- Carries a robot's controller, closes the foot from below and forms the connector panel at the back.
- Datum: table surface z = 0, robot axis x = y = 0, back toward minus x.
- Foot: underside seat at z = 3, opening 86.5 mm in radius, with a 97 mm wide channel to the back. Seven M3 threads: (81, 0), (±28, ±76), (−112, ±44). Back wall at x = −128, open 80 mm wide up to z = 65, with M3 threads at y = ±32, z = 70. The edge between seat and back wall is cut away to x = −125.5 and z = 5.5, as room for a bend.
- Power board: M3 holes at (−64, ±24), (28, ±24), (28, −54), (−41, −54). Computer: (−97, ±34), (−57, ±34), on 40 mm posts. Bracket: (49, ±18). Resistor: (−19.9, 43.3), (19.9, 64.7). Earth point: (−100, −14).
- Panel (y, z): sockets 20 mm at (−27, 26), 16 at (−2, 31), 12 at (12, 17); 12 mm buttons at (30, 34) and (30, 17); network (16 × 13.5), USB (14.5 × 15.5) and video (15 × 6) ports at y = −20, 0, 20, lower edges at z = 44.6.
- The table is flat; nothing may touch it.
- 500 a year.

Floor and panel meet at a right angle, and wires run between them. Made as one sheet, they can be wired and tested on the bench, then closed into the foot in one move. So the tray is laser-cut from 2.5 mm 5052-H32 and bent once. This alloy takes an inside radius of 2.5 mm, equal to its thickness.

The floor lies from z = 0.5 to 3, against the foot's seat and half a millimetre off the table. For the same reason, every screw from below is countersunk: seven into the foot and four into the computer's posts.

The power board stands on six clinched standoffs in 4.2 mm holes, and a seventh is the earth point. Bracket and resistor sit on four clinched studs. All are pressed in flush, so they need no heads below and no second hand at assembly.

The plan is a disc of 86 mm radius with a 96 mm wide tail. The panel rises to z = 74 and covers the wall's opening. Port windows have 0.5 mm of play on each side, and are not sealed.

The model, in CadQuery:

```python
"""Controller tray. Floor and connector panel of the controller, bent from one sheet."""

import cadquery as cq

CLEAR = {2: 2.2, 2.5: 2.7, 3: 3.4, 4: 4.5, 5: 5.5, 6: 6.6, 8: 9}
SUNK_HEAD = 2.24  # ISO 10642: head over thread
CLINCH_D = 4.2  # self-clinching standoff M3
BOARD_T = 1.6
BOX = dict(back=-128)
TRAY = dict(r=86, half=48, t=2.5, z=0.5, bend=2.5, top=74)
TRAY_TOP = TRAY["z"] + TRAY["t"]
TRAY_SCREWS = [(81, 0), (28, 76), (28, -76), (-28, 76), (-28, -76), (-112, 44), (-112, -44)]
PANEL_SCREWS = [(-32, 70), (32, 70)]
INLET = dict(y=-27, z=26, d=20)  # GX20
HANDLE = dict(y=-2, z=31, d=16)  # GX16
RESCUE = dict(y=12, z=17, d=12)  # GX12
BUTTON, RELEASE = (dict(y=30, z=z, d=12) for z in (34, 17))
PANEL_PARTS = (INLET, HANDLE, RESCUE, BUTTON, RELEASE)
PORTS = [(-20, 16, 13.5), (0, 14.5, 15.5), (20, 15, 6)]  # RJ45, twin USB-A, HDMI: y, width, height
POWER = dict(x=-18, size=(100, 56), holes=(92, 48), wing=(77, 30))
COMPUTER = dict(x=-77, holes=(40, 68), post=40)
BRACKET = dict(x=40, foot=14, screws=36)
RESISTOR = dict(x=0, y=54, holes=((-19.85, -10.7), (19.85, 10.7)))
EARTH = (-100, -14)


def corners(size, x=0, y=0):
    return [(x + u * size[0] / 2, y + v * size[1] / 2) for u in (-1, 1) for v in (-1, 1)]


def board_holes():
    """One in each corner of the power board, and of its wing."""
    holes = corners(POWER["holes"], POWER["x"])
    right, low = holes[2]
    wing_span = POWER["wing"][0] - POWER["size"][0] + POWER["holes"][0]
    return holes + [(right - across, low - POWER["wing"][1]) for across in (0, wing_span)]


def tray_holes():
    """The places in the tray's floor of clinched standoffs, clinched studs and countersunk screws."""
    return [*board_holes(), EARTH], bracket_feet() + resistor_feet(), TRAY_SCREWS + corners(COMPUTER["holes"], COMPUTER["x"])


def resistor_feet():
    return [(RESISTOR["x"] + x, RESISTOR["y"] + y) for x, y in RESISTOR["holes"]]


def bracket_feet():
    return [(BRACKET["x"] + BRACKET["foot"] - 5, side * BRACKET["screws"] / 2) for side in (-1, 1)]


def panel_holes():
    return [(y, z, CLEAR[3]) for y, z in PANEL_SCREWS] + [(part["y"], part["z"], part["d"] + 0.2) for part in PANEL_PARTS]


def panel_windows():
    return [(y, TRAY_TOP + COMPUTER["post"] + BOARD_T + high / 2, wide + 1, high + 1) for y, wide, high in PORTS]


outer = BOX["back"] - TRAY["t"]
bend_outer = TRAY["bend"] + TRAY["t"]

# Bent sheet and round floor
tray = (
    cq.Workplane("XZ")
    .moveTo(-60, TRAY["z"])
    .lineTo(outer + bend_outer, TRAY["z"])
    .tangentArcPoint((outer, TRAY["z"] + bend_outer), relative=False)
    .lineTo(outer, TRAY["top"])
    .lineTo(BOX["back"], TRAY["top"])
    .lineTo(BOX["back"], TRAY_TOP + TRAY["bend"])
    .tangentArcPoint((BOX["back"] + TRAY["bend"], TRAY_TOP), relative=False)
    .lineTo(-60, TRAY_TOP)
    .close()
    .extrude(TRAY["half"], both=True)
    .union(cq.Workplane("XY", origin=(0, 0, TRAY["z"])).circle(TRAY["r"]).extrude(TRAY["t"]))
)

# Floor holes, drilled from the underside, where y runs the other way
standoffs, studs, screws = ([(x, -y) for x, y in places] for places in tray_holes())
tray = (
    tray.faces("<Z")
    .workplane(origin=(0, 0, TRAY["z"]))
    .pushPoints(standoffs)
    .hole(CLINCH_D)
    .pushPoints(studs)
    .hole(3)
    .pushPoints(screws)
    .cskHole(CLEAR[3], SUNK_HEAD * 3, 90)
)

# Connector panel openings
openings = cq.Workplane("YZ", origin=(outer, 0, 0))
for y, z, d in panel_holes():
    openings = openings.moveTo(y, z).circle(d / 2)
for y, z, wide, high in panel_windows():
    openings = openings.moveTo(y, z).rect(wide, high)
tray = tray.cut(openings.extrude(TRAY["t"]))

result = tray
```
